Under a drone's rotor hangs a spray head, held clear of the arm by this part. Its hose and cable run down inside. Datum: the rotor's axis, with z up from the arm's axis.
- Above: a plastic neck with its lower face at z = −68 and an M16 × 1 thread, 20 deep.
- Below: the head's plastic housing, with its top face at z = −154, 20 in diameter, and an M16 × 1 thread, 12 deep.
- A 6 mm hose and a 3 mm cable pass side by side.
- The head weighs about 0.26 kg, centred near z = −210. Allow 3 g sideways, or 8 N.
- Crop chemicals and daily washing.
- 1,500 a year.

Hose and cable take 9 mm side by side, so I drill the bore to 11. With M16 × 1 outside, that leaves a thin but sufficient wall. The weakest place is the relief behind the upper thread, 14.5 outside. There, 8 N × 0.142 m = 1.14 N m acts on 200 mm³, which is about 6 MPa.

The body is 20 mm bar, the same diameter as the housing's top face. It is 86 mm long between shoulders, which bear on the faces of neck and housing. A 2 mm relief behind each thread lets the shoulder seat flat.

With its relief, the upper threaded end is 18 mm long and the lower 10. The upper joint has the longer lever, and both stop short of their holes' ends.

Anodised 6061 is light and lasts in spray. Bar, drilled through and threaded at each end, is quick work on a lathe and needs no tooling.

The part in FreeCAD (millimetres):

```python
"""Atomiser stalk."""

import math
import FreeCAD as App
import Part
from FreeCAD import Vector

NECK_END = -68
STALK_D, STALK_BORE, STALK_END, STALK_THREAD, STALK_THREAD_L, NECK_THREAD_L, FINE = 20, 11, -154, 16, 10, 18, 1


def turn(profile):
    """Revolves points (diameter, place along the axis)."""
    points = [Vector(d / 2, 0, s) for d, s in profile]
    face = Part.Face(Part.makePolygon(points + points[:1]))
    return face.revolve(Vector(0, 0, 0), Vector(0, 0, 1), 360)


def stalk_end(shoulder, length):
    """From a shoulder outward: relief, thread, chamfer."""
    relief, tip, way = STALK_THREAD - 1.5 * FINE, shoulder + length, math.copysign(1, length)
    return [(STALK_D, shoulder), (relief, shoulder), (relief, shoulder + way * 2), (STALK_THREAD, shoulder + way * 2), (STALK_THREAD, tip - way * 0.8), (STALK_THREAD - 1.6, tip)]


STALK_ENDS = ((STALK_END, -STALK_THREAD_L), (NECK_END, NECK_THREAD_L))
STALK_OUTSIDE = stalk_end(*STALK_ENDS[0])[::-1] + stalk_end(*STALK_ENDS[1])

result = turn(STALK_OUTSIDE + [(STALK_BORE, STALK_OUTSIDE[-1][1]), (STALK_BORE, STALK_OUTSIDE[0][1])])
Part.show(result)
```
